The gear motor of a robot's wire feeder sticks out of the back of its steel case and needs a light cover, which also anchors the hinges of the feeder's door. The datum is the wall's outer face, at the case's rear lower corner. The case is 204 mm long, but this wall stops 4.5 mm short of each end, where the case's corners are open. The hinge leaves lie at height 161. The motor is 60 mm across, centred 102 mm along and 50 up, and stands 69.5 mm out. Four posts, 75 mm long with M4 threads in their ends, stand 15 and 189 mm along at heights 18 and 142. On top, M3 hinge screws enter 11 mm out from the wall, at 35, 59, 157 and 181 mm along. The cover sees dust, spatter and knocks; 300 a year are needed.

A deep, closed box with few loads suits a moulding, and ABS takes knocks. At 300 a year the tool must stay simple, so everything is shaped to draw along one line, square to the wall.

The shell is 195 × 161 mm at its rim, 77.5 mm deep and 2.5 mm thick, with 0.55 degrees of draft, 8 mm corners and a 5 mm rounded outer edge. Its inside rests on the ends of the four posts, which carry the screws' clamping, and clears the motor by 5.5 mm. Four 4.5 mm holes pass the screws.

The shell stops 4.5 mm short of the case at each end, as the wall does, so that both its ends land on steel. At the case's full 204 mm they would stand beyond the wall and miss it by 2 mm, which would let dust and spatter in along both. The shorter shell brings its ends close to the posts, so its inner edge is rounded only 2.5 mm: at 3.5 mm the posts would stand on the rounding.

The hinges need more than 2.5 mm of plastic. Four pads, about 9 mm wide there, thicken the roof to about 4.5 mm at the hinge screws. They run the full depth of the box, so they draw with the core. Each takes a threaded M3 insert. The holes for these lie across the draw and are drilled afterwards, which saves a slide in the tool.

The part in build123d (millimetres):

```python
"""Feeder motor cover.

The brief's datum lies at x = -255, y = 27, z = 122; x runs along the wall, y out from it and z up.
"""

import math
from functools import cache
from typing import NamedTuple
from build123d import *

PITCH = {3: 0.5, 4: 0.7, 5: 0.8, 6: 1.0, 8: 1.25, 10: 1.5, 12: 1.75, 14: 2.0, 20: 1.5, 25: 1.5}  # M20 and M25 are the fine threads of glands
CLEARANCE = {3: 3.4, 4: 4.5, 5: 5.5, 6: 6.6, 8: 9, 10: 11, 14: 15.5}
CAP_HEAD = {3: (5.5, 2.5), 4: (7, 3), 5: (8.5, 4), 6: (10, 5), 8: (13, 6), 10: (16, 8), 14: (21, 12)}  # across, key
LEAD_IN = 0.5
STOCK = 2.5  # machining allowance on castings
MOULD_DRAFT = 0.55


def sign(side):
    return 1 if side[0] == "+" else -1


def spot(side, level, point=(0, 0)):
    u, v = point
    return Vector({"X": (level, u, v), "Y": (u, level, v), "Z": (u, v, level)}[side[-1]])


def way(side):
    return spot(side, sign(side))


def polar(radius, angle, centre=(0, 0)):
    return (centre[0] + radius * math.cos(math.radians(angle)), centre[1] + radius * math.sin(math.radians(angle)))


def grid(us, vs):
    return [(u, v) for u in us for v in vs]


def shifted(points, by):
    return [(u + by[0], v + by[1], *rest) for u, v, *rest in points]


def box(u0, u1, v0, v1):
    return [(u0, v0), (u1, v0), (u1, v1), (u0, v1)]


def rounded(corners, radius=0, grow=0):
    """The circles that round a polygon given anticlockwise; a corner may carry its own radius."""
    circles = []
    for k, (u, v, *own) in enumerate(corners):
        here = Vector(u, v)
        come = (here - Vector(*corners[k - 1][:2])).normalized()
        go = (Vector(*corners[(k + 1) % len(corners)][:2]) - here).normalized()
        turn = 1 if come.cross(go).Z > 0 else -1
        r = own[0] if own else radius
        r = turn * max(r + turn * grow, 1.5) if r else 0
        centre = here + Vector(come.Y + go.Y, -come.X - go.X) * ((grow - r) / (1 + come.dot(go)))
        circles.append((centre.X, centre.Y, r))
    return circles


class Holes(NamedTuple):
    """Drilled from a side; tapped for the depth "thread", counterbored by "sink" (across, deep), or reamed H7; "pointed" keeps the drill's cone, and "lead" breaks the rim."""
    side: str
    level: float
    points: list
    d: float
    depth: float
    through: bool = False
    thread: float = 0
    sink: tuple = None
    reamed: bool = False
    pointed: bool = False
    lead: float = 0


class Bore(NamedTuple):
    """A round seat from its mouth to its floor, with a lead-in."""
    side: str
    centre: tuple
    d: float
    mouth: float
    floor: float
    lead: float = LEAD_IN


class Facing(NamedTuple):
    """A flat, milled inside an outline of circles, from "height" above its level."""
    side: str
    level: float
    circles: list
    height: float = STOCK + 1


class Screws(NamedTuple):
    """Like screws with their heads on a side, bearing at "head" and entering their thread at "seat"."""
    link: str
    side: str
    head: float
    seat: float
    pattern: list
    size: int
    length: int
    centre: tuple = (0, 0)
    standard: str = "ISO4762"

    @property
    def points(self):
        return shifted(self.pattern, self.centre)

    @property
    def grip(self):
        return abs(self.head - self.seat)

    def own(self, side, head):
        """The same screws as a round or flat piece sees them, about its own z axis."""
        return self._replace(side=side, head=head, seat=head - sign(side) * self.grip, centre=(0, 0))

    def cleared(self, sunk=0):
        sink = (CAP_HEAD[self.size][0] + 1, sunk) if sunk else None
        return Holes(self.side, self.head + sign(self.side) * sunk, self.points, CLEARANCE[self.size], self.grip + sunk, True, sink=sink)

    def tapped(self, through=0):
        run_out = math.ceil(4 * PITCH[self.size]) / 2
        thread = through or self.length - self.grip + run_out
        return Holes(self.side, self.seat, self.points, self.size, through or thread + run_out, bool(through), thread)


CENTRE = (0, 0)
FEEDER_REAR, FEEDER_FRONT, FEEDER_FLOOR, FEEDER_TOP = -255, -51, 122, 283
FEEDER_WALL = 27
FEEDER_FAR = 104.5
CASE_SHEET = 1.5
SHELL = 2.5
OPEN_CORNER = 4.5  # the wall stops so far short of the case's ends, and the shell with it
HINGES = (-208, -86)
MOTOR_COVER_SCREWS = Screws("elbow", "-Y", FEEDER_WALL - CASE_SHEET, FEEDER_WALL, grid((-240, -66), (140, 264)), 4, 10)
OUTER_COVER_SCREWS = Screws("elbow", "+Y", FEEDER_FAR, FEEDER_FAR - SHELL, MOTOR_COVER_SCREWS.pattern, 4, 10, standard="ISO7380")
HINGE_SCREWS = Screws("elbow", "+Z", FEEDER_TOP + 3, FEEDER_TOP, [p for x in HINGES for p in grid((x - 12, x + 12), (FEEDER_WALL - 11, FEEDER_WALL + 11))], 3, 8, standard="ISO7380")


def across(axis, level):
    """The sketch plane square to an axis."""
    return {"X": Plane.YZ.offset(level), "Y": Plane.XZ.offset(-level), "Z": Plane.XY.offset(level)}[axis[-1]]


def place(side, level, point=CENTRE, turn=0):
    """Sets a piece's origin on a point, with its z axis toward a side."""
    return Plane(spot(side, level, point), spot(side, 0, polar(1, turn)), way(side)).location


def tangents(circles):
    """For each circle, the outward normal of the straight that leaves it for the next."""
    normals = []
    for (u0, v0, r0), (u1, v1, r1) in zip(circles, [*circles[1:], circles[0]]):
        run = Vector(u1 - u0, v1 - v0)
        lean = (r0 - r1) / run.length
        normals.append(run.normalized() * lean + Vector(run.Y, -run.X).normalized() * math.sqrt(1 - lean**2))
    return normals


def wrap(circles, grow=0):
    """A sketch drawn tight round circles (u, v, r), anticlockwise; a negative r is a hollow, no r a corner."""
    circles = [(u, v, (r[0] if r else 0) + grow) for u, v, *r in circles]
    if len(circles) == 1:
        return Face(Wire.make_circle(circles[0][2], Plane((*circles[0][:2], 0))))
    normals, edges = tangents(circles), []
    for k, (u, v, r) in enumerate(circles):
        centre, come, go, (u1, v1, r1) = Vector(u, v), normals[k - 1], normals[k], circles[(k + 1) % len(circles)]
        if r:
            sweep = math.degrees(math.atan2(come.cross(go).Z, come.dot(go))) % math.copysign(360, r)
            edges.append(Edge.make_three_point_arc(centre + come * r, centre + come.rotate(Axis.Z, sweep / 2) * r, centre + go * r))
        edges.append(Edge.make_line(centre + go * r, Vector(u1, v1) + go * r1))
    return Face(Wire(edges))


def disc(diameter, centre=CENTRE):
    return wrap([(*centre, diameter / 2)])


def prism(sketch, axis, start, end, draft=0, mode=Mode.ADD):
    """Extrudes a sketch, or several, along an axis from one level to another."""
    along = spot(axis, end - start)
    faces = [across(axis, start) * face for face in (sketch if isinstance(sketch, list) else sketch.faces())]
    return extrude([face if face.normal_at().dot(along) > 0 else -face for face in faces], along.length, taper=draft, mode=mode)


def cut(sketch, axis, start, end, draft=0):
    return prism(sketch, axis, start, end, draft, Mode.SUBTRACT)


def spin(profile, side="+Z", centre=CENTRE, mode=Mode.ADD):
    """Revolves a profile of (radius, level[, corner radius]) about an axis through a centre."""
    axis = "+" + side[-1]
    section = place(axis, 0, centre) * (Plane.XZ * wrap(rounded(profile) if any(len(p) > 2 for p in profile) else profile))
    return revolve(section, Axis(spot(axis, 0, centre), way(axis)), mode=mode)


def machine(*features):
    """Cuts facings, bores and holes."""
    for f in features:
        out = sign(f.side)
        if isinstance(f, Facing):
            cut(wrap(f.circles), f.side, f.level, f.level + out * f.height)
        elif isinstance(f, Bore):
            r = f.d / 2
            mouth = [(r, f.mouth - out * f.lead), (r + f.lead, f.mouth)] if f.lead else [(r, f.mouth)]
            spin([(0, f.floor), (r, f.floor), *mouth, (0, f.mouth)], f.side, f.centre, Mode.SUBTRACT)
        else:
            steps = [(f.d, f.thread or f.depth), *([f.sink] if f.sink else []), *([(tap_drill(f.d), f.depth)] if 0 < f.thread < f.depth else [])]
            for d, depth in steps:
                cut([disc(d, p) for p in f.points], f.side, f.level, f.level - out * depth)
            for p in f.points if f.lead else ():
                spin([(0, f.level), (f.d / 2 + f.lead, f.level), (f.d / 2 - 1, f.level - out * (f.lead + 1)), (0, f.level - out * (f.lead + 1))], f.side, p, Mode.SUBTRACT)
            for p in f.points if f.pointed else ():
                floor, last = f.level - out * f.depth, steps[-1][0]
                spin([(0, floor), (last / 2, floor), (0, floor - out * 0.3 * last)], f.side, p, Mode.SUBTRACT)


def tap_drill(size):
    return round(size - PITCH[size] + 0.01, 1)


def clear_of(*sets):
    return [disc(CLEARANCE[s.size], p) for s in sets for p in s.points]


INSERTS = {3: (4, 4), 4: (5, 6)}  # thread: outside, length
HINGE_HOLES = Holes("+Z", FEEDER_TOP, [p for p in HINGE_SCREWS.points if p[1] > FEEDER_WALL], INSERTS[3][0], 5, True)


def motor_cover_body(wall):
    with BuildPart() as part:
        prism(wrap(rounded(box(FEEDER_REAR + OPEN_CORNER, FEEDER_FRONT - OPEN_CORNER, FEEDER_FLOOR, FEEDER_TOP), 8, -wall)), "Y", FEEDER_WALL, FEEDER_FAR - wall, MOULD_DRAFT)
        fillet(part.faces().sort_by(Axis.Y)[-1].edges(), 5 - wall)  # the inner edge clears the posts
    return part.part


@cache
def motor_cover_moulding():
    with BuildPart() as part:
        add(motor_cover_body(0))
        add(motor_cover_body(SHELL), mode=Mode.SUBTRACT)
        with BuildPart():  # pads that take the hinges' inserts
            prism([wrap(box(x - 5, x + 5, FEEDER_TOP - 5.2, FEEDER_TOP)) for x, _ in HINGE_HOLES.points], "Y", FEEDER_FAR - 1, FEEDER_WALL, MOULD_DRAFT)
            add(motor_cover_body(1), mode=Mode.INTERSECT)
        cut(clear_of(OUTER_COVER_SCREWS), "Y", FEEDER_FAR - SHELL - 1, FEEDER_FAR)
    return part.part


with BuildPart() as part:
    add(motor_cover_moulding())
    machine(HINGE_HOLES)

result = part.part
```
